The bracket joins a NEMA 23 motor to the side of a bearing block, in line with a pulley shaft. 500 a year.

Datum: shaft axis, at the block's side face.
- Block: a 35 mm H7 recess, 3 mm deep, true to the bearings; four M4 threads, 8.7 mm deep, on a 31 mm square. In the 28 mm bore below, a bearing's outer ring lies 0.1 mm under the recess floor and must be kept in.
- Pulley shaft: 10 mm across, ending 25.5 mm out.
- Coupling: 32 mm across, from 12.5 to 44.5 mm out. It accepts about 0.02 mm of offset. Its two clamp screws are tightened from above.
- Motor: 56.4 mm square, 38.1 mm pilot (38.06 mm actual) 1.6 mm high, four M4 screws on a 47.14 mm square, shaft 8 × 21 mm.

Load plates pass 30 mm above the axis. Torque is up to 3 N m; the motor weighs 0.7 kg.

Alignment matters more than strength here. A 34.99 mm spigot sits directly in the block's recess, with nominally 0.005 mm of play all round. It is cut true to the shaft hole, which is bored together with the motor's pilot. The spigot is 2.9 mm long, so it keeps the bearing in without pinching it.

The bracket is 55 mm long. The motor shaft then reaches 10.5 mm into the coupling. Two side webs, 4.5 mm thick and 36 mm high, join the flanges and leave a 48 mm wide window, open above and below, for the coupling and its key.

The block's screws lie inside the motor's outline. They are driven before the motor is fitted, through 8 mm holes in the front flange, and seat on 4.5 mm of the back one. The front flange is 6.5 mm thick and tapped M4 for the motor.

The motor's pilot has 0.02 mm of play all round in its 38.1 mm bore. With the spigot's 0.005 mm, the shafts could sit 0.025 mm out of line, more than the coupling accepts. So the coupling is clamped first, with the motor held against the flange: its stiff disc centres the motor within the pilot's play, and the motor screws then fix it there.

At 57 mm square the front flange covers the motor and stays 1.5 mm under passing plates. The bracket is milled from 6061 square bar and anodised.

CAD program (build123d, mm):

```python
"""Motor bracket."""

from build123d import *

CLEAR = {3: 3.4, 4: 4.5, 5: 5.5}
LEAD_IN = 0.5
FACE_SQUARE = 31
CAP_D = 35
CAP_T = 3
BRACKET_W, BRACKET_L = 57, 55
BACK_T, BACK_H, FRONT_T, WEB_T, WEB_H = 8, 44, 6.5, 4.5, 36
BRACKET_CORNER = 1.5
WEB_BLEND = 1.5
WINDOW_R = 3.2
BACK_HOLE, ACCESS_D, BACK_SEAT = 22, 8, 4.5
SPIGOT_D, SPIGOT_H = CAP_D - 0.01, CAP_T - 0.1  # h6, in the recess that is bored with the bearing seats; it is that side's bearing cap
NEMA_SQUARE = 47.14
PILOT_D = 38.1
DOWN = (Align.CENTER, Align.CENTER, Align.MAX)


def blind(d, depth):
    """A flat-bottomed hole at the current locations."""
    Cylinder(d / 2, depth, align=DOWN, mode=Mode.SUBTRACT)


def lead_in(d, size=LEAD_IN):
    """The chamfered mouth of a bore at the current locations."""
    Cone(d / 2, d / 2 + size, size, align=DOWN, mode=Mode.SUBTRACT)


front = BRACKET_L - FRONT_T
with BuildPart() as bracket:
    for z, height, thickness in ((0, BACK_H, BACK_T), (front, BRACKET_W, FRONT_T)):
        with BuildSketch(Plane.XY.offset(z)):
            RectangleRounded(BRACKET_W, height, BRACKET_CORNER)
        extrude(amount=thickness)
    with BuildSketch(Plane.YZ), Locations((0, (BACK_T + front) / 2)):  # webs, blended into the flanges
        Rectangle(WEB_H + 2 * WEB_BLEND, front - BACK_T)
        with GridLocations(WEB_H + BRACKET_W, 0, 2, 1):
            RectangleRounded(BRACKET_W, front - BACK_T, WEB_BLEND, mode=Mode.SUBTRACT)
    extrude(amount=BRACKET_W / 2, both=True)
    with BuildSketch(Plane.XZ), Locations((0, (BACK_T + front) / 2)):
        RectangleRounded(BRACKET_W - 2 * WEB_T, front - BACK_T, WINDOW_R)
    extrude(amount=BRACKET_W / 2, both=True, mode=Mode.SUBTRACT)
    Cylinder(SPIGOT_D / 2, SPIGOT_H, align=DOWN)
    chamfer(bracket.edges().sort_by(Axis.Z)[0], LEAD_IN)
    Hole(BACK_HOLE / 2)
    with Locations((0, 0, BRACKET_L)):
        blind(PILOT_D, FRONT_T)  # NEMA 23 pilot, H7
        lead_in(PILOT_D)
        with GridLocations(NEMA_SQUARE, NEMA_SQUARE, 2, 2):
            blind(4, FRONT_T)
        with GridLocations(FACE_SQUARE, FACE_SQUARE, 2, 2):  # screws and driver pass through the motor flange
            CounterBoreHole(CLEAR[4] / 2, ACCESS_D / 2, BRACKET_L - BACK_SEAT)

result = bracket.part
```
